- Rides across a gantry beam and carries a vertical slide with a laser head. Datum: x from its middle, y from the beam's middle, z from the gantry's rail seats.
- Guide blocks, 77.5 long, at x ±56: two with tops at z 340 on y -70, two with faces at y -135 on z 245.
- Vertical rails, 15 wide: x ±52, seat y -175, z 221 to 591.
- Ball screw axis: x 0, y -182. Its bearing blocks are 60 wide, with backs at y -157, at z 227 to 247 and z 520 to 545.
- Screw motor's plate: underside z 592.
- Rack drive: pinion axis x 0, y 135; deck z 391, to y 218.
- Buffers on the beam, 40 in diameter, at y 47, z 330.
- Hood sides lie on x ±98.
- Pinion guard, under the deck: also on x ±98, with screws at y 145 and 180, z 368.
- Two limit switches for the slide: on the wall at x 80, z 237 and 570.
- Oil distributor, 60 x 16: on the deck at x 35, y 60. Its lines, 2.5 in diameter, pass down through the deck to the four guide blocks and the pinion.
- Moving mass 47 kg, 1 g; drive force up to 1090 N.
- 300 a year.

The faces lie in an upright wall and a level deck, so this is a T on its side. Milled from solid it would start as a block of 196 x 396 x 372 mm, 78 kg, of which most becomes chips. Two slabs, 372 x 38 and 358 x 35 mm and 196 mm wide, weigh about 14 kg. I cast them in A356 with a gusset in the upper corner, and mill the faces that meet other parts.

The mould parts at x 0, with 1.5 degrees of draft to both sides. The 196 mm width covers the guide blocks, which reach x ±95.

Shoulders 2.5 mm high align the vertical rails. A channel 60.04 mm wide lines up both bearing blocks, so the screw runs parallel without shims. A lug below the deck, 40 mm square, meets the buffers, so they strike the casting and not the guide blocks.

The part in build123d (millimetres):

```python
"""Carriage."""

import math
from typing import NamedTuple
from build123d import *

UP = (0, 0, 1)
RIGHT = (1, 0, 0)
REAR = (0, 1, 0)
FRONT = (0, -1, 0)
BOTH = (1, -1)
HERE = Location()
CUT = Mode.SUBTRACT
FAR = 3000  # the open side of a cut
SHEET = 2
PLATE = 12
SLAT_TIP = 595


class Guide(NamedTuple):
    """A profile rail and its ball block, to the sizes of ISO 12090-1."""
    size: int
    length: float
    rail: tuple  # width, height, waist
    holes: tuple  # pitch, thread, counterbore depth
    height: float
    gap: float
    block: tuple  # width, length, length of the steel body
    taps: tuple  # pitch along, pitch across, depth


X_GUIDE = Guide(20, 1800, (20, 17.5, 14.5), (60, 5, 8.5), 30, 4.6, (44, 77.5, 50.5), (36, 32, 6))
Z_GUIDE = Guide(15, 370, (15, 15, 11), (60, 4, 5.3), 28, 4.3, (34, 61.4, 39.4), (26, 26, 5))
PINION_TEETH = 30
RACK_PITCH = 20 / 3
PITCH_R = PINION_TEETH * RACK_PITCH / (2 * math.pi)
DRIVE_TONGUE = 58
DRIVE_EAR = 2
DECK_REACH = 115
PINION_WAY = 76
JACK_X = DECK_REACH - PITCH_R
Y_RAIL_Z = 520
DRAFT = 1.5
CAST_STOCK = 3
CAST_R = 4
BEAM_HALF_W = 105
BEAM_TOP = 310
FACE_RAIL_Z, TOP_RAIL_Y, X_RACK_Y, X_DRIVE_Z, X_BLOCK_X, X_STOP_Y = 245, -70, 103, 389, 56, 47
STRIKER = (40, 40, 312)
CARRIAGE_HALF_W, CARRIAGE_FRONT, CARRIAGE_LOW, CARRIAGE_TOP, CHANNEL_HALF_W = 98, -175, 220, 592, 30.02  # the channel locates the screw's supports
Z_SHOULDER = 2.5
Z_RAIL_X = 52
Z_BLOCK_ZS = (435, 535)
SCREW_Y = -182
SCREW_ZS = (247, 520)
SUPPORT_AXIS = 25
MOTOR_PLATE_T = 10
NOZZLE_Z = 250
Z_STROKE, Z_DIP, Z_TRIPS = 200, 5, (1.5, 5)  # the slide runs between two buffer rings on the ball screw; on the lower one the nozzle is so far below the tips of the slats that bear the work; each limit switch trips so far before its ring
Z_RANGE = [SLAT_TIP - Z_DIP - Y_RAIL_Z - NOZZLE_Z + stroke for stroke in (0, Z_STROKE)]
Z_SWITCH_X = 80
Z_SWITCH_ZS = (Z_BLOCK_ZS[0] - Z_GUIDE.block[2] / 2 + Z_RANGE[0] + Z_TRIPS[0], Z_BLOCK_ZS[1] + Z_GUIDE.block[2] / 2 + Z_RANGE[1] - Z_TRIPS[1])
OILER = (60, 16, 20)
OIL_WAY_D = 7
THREADS = {3: (0.5, 3.4, 6.5), 4: (0.7, 4.5, 8), 5: (0.8, 5.5, 9.5), 6: (1, 6.6, 11), 8: (1.25, 9, 14), 10: (1.5, 11, 18), 12: (1.75, 13.5, 20), 20: (2.5, 22, 33)}
CAP = "ISO4762"
BUTTON = "ISO7380"
DOWEL_D, WASHER_T = 8, 1.6


class Screws(NamedTuple):
    """A set of screws: what they clamp is grip thick, and each spot is where a head bears."""
    kind: str
    d: int
    length: int
    grip: float
    spots: list


def spots(way, points):
    return [Plane(origin=p, z_dir=way).location for p in points]


def within(places, inner):
    return [place * spot for place in places for spot in inner]


def corners(across, along, z):
    return [(sx * across / 2, sy * along / 2, z) for sx in BOTH for sy in BOTH]


def row(count, pitch):
    return [(k - (count - 1) / 2) * pitch for k in range(count)]


def rail_screws(guide, length):
    pitch, d, sink = guide.holes
    grip = guide.rail[1] - sink
    return Screws(CAP, d, length, grip, spots(UP, [(x, 0, grip) for x in row((guide.length - 20) // pitch + 1, pitch)]))


def block_screws(guide, length, grip):
    return Screws(CAP, guide.holes[1], length, grip, spots(UP, corners(*guide.taps[:2], guide.height + grip)))


X_RAILS = [Pos(0, TOP_RAIL_Y, BEAM_TOP), Pos(0, -BEAM_HALF_W, FACE_RAIL_Z) * Rot(90, 0, 0)]
X_BLOCKS = within(X_RAILS, [Pos(s * X_BLOCK_X, 0, 0) for s in BOTH])
X_DRIVE = Pos(0, X_RACK_Y + PITCH_R, X_DRIVE_Z) * Rot(0, 0, 90)
Z_RAILS = [Plane((s * Z_RAIL_X, CARRIAGE_FRONT, (CARRIAGE_LOW + CARRIAGE_TOP) / 2), UP, FRONT).location for s in BOTH]
Z_SWITCHES = [Plane((Z_SWITCH_X, CARRIAGE_FRONT, z), UP, FRONT).location for z in Z_SWITCH_ZS]
X_OILER = Pos(35, 60, X_DRIVE_Z + DRIVE_EAR)
X_OIL_WAYS = [(-24, TOP_RAIL_Y), (-24, -120), (24, TOP_RAIL_Y), (24, -120), (24, 192)]
Z_RAIL_SCREWS = rail_screws(Z_GUIDE, 20)
X_BLOCK_SCREWS = block_screws(X_GUIDE, 16, 10.6)
DRIVE_SCREWS = Screws(CAP, 8, 25, PLATE - DRIVE_EAR + WASHER_T, spots(UP, corners(70, 144, PLATE + WASHER_T)))
JACK_PLATE_SCREWS = Screws(CAP, 8, 25, PLATE, spots(RIGHT, [(JACK_X + PLATE, s * 40, -22) for s in BOTH]))
FIXED_SUPPORT_SCREWS = Screws(CAP, 5, 45, 35, spots(FRONT, [(s * 23, SCREW_Y - 10, SCREW_ZS[1] + z) for s in BOTH for z in (6, 19)]))
FLOATING_SUPPORT_SCREWS = Screws(CAP, 5, 45, 35, spots(FRONT, [(s * 23, SCREW_Y - 10, SCREW_ZS[0] - 10) for s in BOTH]))
MOTOR_PLATE_SCREWS = Screws(CAP, 6, 20, MOTOR_PLATE_T, spots(UP, [(s * x, -158, CARRIAGE_TOP + MOTOR_PLATE_T) for s in BOTH for x in (44, 74)]))
PLATE_DOWELS = [Pos(s * 59, -158, CARRIAGE_TOP - 10) for s in BOTH]
Z_SWITCH_SCREWS = Screws(CAP, 3, 20, 14, spots(UP, [(s * 8, -3, 14) for s in BOTH]))  # away from the sensing face
OILER_SCREWS = Screws(CAP, 4, 30, OILER[2], spots(UP, [(s * 24, 0, OILER[2]) for s in BOTH]))
HOOD_SCREWS = Screws(BUTTON, 5, 10, SHEET, [spot for s in BOTH for spot in spots((s, 0, 0), [(s * (CARRIAGE_HALF_W + SHEET), *p) for p in ((-158, 410), (-158, 550), (195, 384))])])
GUARD_SCREWS = Screws(BUTTON, 5, 10, SHEET, [spot for s in BOTH for spot in spots((s, 0, 0), [(s * (CARRIAGE_HALF_W + SHEET), y, 368) for y in (145, 180)])])


def rounds(d, z0, z1, places=(HERE,), mode=Mode.ADD):
    with Locations(*within(places, [Pos(0, 0, (z0 + z1) / 2)])):
        Cylinder(d / 2, abs(z1 - z0), mode=mode)


def outline(points):
    """A sketch through points; a third number rounds that corner."""
    with BuildSketch() as sketch:
        area = sum(a[0] * b[1] - b[0] * a[1] for a, b in zip(points, [*points[1:], points[0]]))
        Polygon(*[p[:2] for p in points[::1 if area > 0 else -1]], align=None)
        for radius in sorted({p[2] for p in points if len(p) > 2 and p[2]}):
            fillet([v for v in sketch.vertices() if any(p[2:] == (radius,) and math.dist(p[:2], (v.X, v.Y)) < 1e-4 for p in points)], radius)
    return sketch.sketch


def oblong(x0, x1, y0, y1, r=0):
    return [(x0, y0, r), (x1, y0, r), (x1, y1, r), (x0, y1, r)]


def prism(axis, points, a, b, mode=Mode.ADD, places=(HERE,), taper=0):
    """An outline, extruded from a to b along "X" (points y, z), "Y" (x, z) or "Z" (x, y)."""
    plane, way = {"X": (Plane.YZ.offset(a), RIGHT), "Y": (Plane.XZ.offset(-a), REAR), "Z": (Plane.XY.offset(a), UP)}[axis]
    with BuildPart(mode=Mode.PRIVATE) as feature:
        extrude(plane * outline(points), (b - a) * plane.z_dir.dot(Vector(way)), taper=taper)
    add([place * feature.part for place in places], mode=mode)


def hollow_edges(part):
    """The edges where two faces meet in a sharp inside corner."""
    def is_hollow(edge):
        a, b = (face.normal_at(edge @ 0.5) for face in part.faces() if edge in face.edges())
        return a.get_angle(b) > 60 and part.is_inside(edge @ 0.5 + (a - b) * 0.1)

    return [edge for edge in part.edges() if is_hollow(edge)]


def clear(screws, places=(HERE,), sink=0):
    """Clearance holes, and counterbores that reach sink above the heads' seats."""
    _, hole, counterbore = THREADS[screws.d]
    rounds(hole, -screws.grip, 0, within(places, screws.spots), CUT)
    if sink:
        rounds(counterbore, 0, sink, within(places, screws.spots), CUT)


def tap(screws, places=(HERE,), through=0):
    """Threads through a wall so thick, or blind, with the tap drill's hole below them."""
    pitch = THREADS[screws.d][0]
    end = screws.grip + through if through else screws.length + math.ceil(1.6 * pitch)
    rounds(screws.d, -end, -screws.grip, within(places, screws.spots), CUT)
    if not through:
        rounds(round(screws.d - pitch + 0.01, 1), -end - 2 * pitch, -end, within(places, screws.spots), CUT)


def drive_deck(place):
    """The holes of a deck that carries a rack drive."""
    rounds(PINION_WAY, -40, 0, [place], CUT)
    tap(DRIVE_SCREWS, [place])
    tap(JACK_PLATE_SCREWS, [place])


CUTTER_R = 10  # left in the closed corners of a drive way
FACE_PAD_Y, TOP_PAD_Z, CARRIAGE_DECK, CARRIAGE_REAR = -BEAM_HALF_W - X_GUIDE.height, BEAM_TOP + X_GUIDE.height, X_DRIVE_Z + DRIVE_EAR, X_RACK_Y + DECK_REACH


def carriage_casting():
    stock, back, under = 1.5 * CAST_STOCK, -140, 356
    deck, front = CARRIAGE_DECK + stock, CARRIAGE_FRONT - Z_SHOULDER - CAST_STOCK
    section = [(front, CARRIAGE_LOW - 3), (FACE_PAD_Y + stock, CARRIAGE_LOW - 3), (FACE_PAD_Y + stock, 272), (back, 281), (back, under, 8), (-98, under, 6),
               (-98, TOP_PAD_Z - stock), (-26, TOP_PAD_Z - stock), (-26, under, 6), (CARRIAGE_REAR + stock, under), (CARRIAGE_REAR + stock, deck), (back, deck, 12),
               (back, CARRIAGE_TOP + stock), (front, CARRIAGE_TOP + stock)]
    with BuildPart() as part:
        for s in BOTH:
            prism("X", section, 0, s * (CARRIAGE_HALF_W + CAST_STOCK), taper=DRAFT)
            prism("X", [(back - 10, deck - 10), (55, deck - 10), (back - 10, CARRIAGE_TOP - 15)], 0, s * 10, taper=DRAFT)  # gusset
            prism("X", oblong(X_STOP_Y - STRIKER[1] / 2, X_STOP_Y + STRIKER[1] / 2, STRIKER[2], under + 15, 6), 0, s * STRIKER[0] / 2, taper=DRAFT)  # meets the X buffers
        fillet(hollow_edges(part.solid()), CAST_R)
    return part.part


CARRIAGE_CUTS = {
    "right side": (CARRIAGE_HALF_W, FAR, -FAR, FAR, -FAR, FAR),
    "left side": (-FAR, -CARRIAGE_HALF_W, -FAR, FAR, -FAR, FAR),
    "front": (-FAR, FAR, -FAR, CARRIAGE_FRONT - Z_SHOULDER, -FAR, FAR),
    "right rail seat": (Z_RAIL_X - Z_GUIDE.rail[0] / 2, FAR, -FAR, CARRIAGE_FRONT, -FAR, FAR),
    "left rail seat": (-FAR, Z_GUIDE.rail[0] / 2 - Z_RAIL_X, -FAR, CARRIAGE_FRONT, -FAR, FAR),
    "screw channel": (-CHANNEL_HALF_W, CHANNEL_HALF_W, -FAR, SCREW_Y + SUPPORT_AXIS, -FAR, FAR),
    "top": (-FAR, FAR, -FAR, FAR, CARRIAGE_TOP, FAR),
    "face pad": (-FAR, FAR, FACE_PAD_Y, FACE_PAD_Y + 25, -FAR, 278),
    "top pad": (-FAR, FAR, -105, -20, -FAR, TOP_PAD_Z),
    "rear": (-FAR, FAR, CARRIAGE_REAR, FAR, -FAR, FAR),
    "deck": (-FAR, FAR, 50, FAR, CARRIAGE_DECK, FAR),
    "drive way": (-DRIVE_TONGUE - 0.2, DRIVE_TONGUE + 0.2, 73, FAR, X_DRIVE_Z - PLATE - 1, FAR),
}

with BuildPart() as part:
    add(carriage_casting())
    for name, cut in CARRIAGE_CUTS.items():
        prism("Z", oblong(*cut[:4], CUTTER_R + 0.5 if name == "drive way" else 0), *cut[4:], CUT)
    drive_deck(X_DRIVE)
    clear(X_BLOCK_SCREWS, X_BLOCKS, sink=60)
    tap(Z_RAIL_SCREWS, Z_RAILS)
    tap(FIXED_SUPPORT_SCREWS, through=20)
    tap(FLOATING_SUPPORT_SCREWS)
    tap(MOTOR_PLATE_SCREWS)
    rounds(DOWEL_D, -2, 10, PLATE_DOWELS, CUT)
    tap(OILER_SCREWS, [X_OILER])
    rounds(OIL_WAY_D, TOP_PAD_Z - 10, CARRIAGE_DECK + 10, [Pos(*p) for p in X_OIL_WAYS], CUT)
    tap(Z_SWITCH_SCREWS, Z_SWITCHES)
    tap(HOOD_SCREWS)
    tap(GUARD_SCREWS)

result = part.part
```
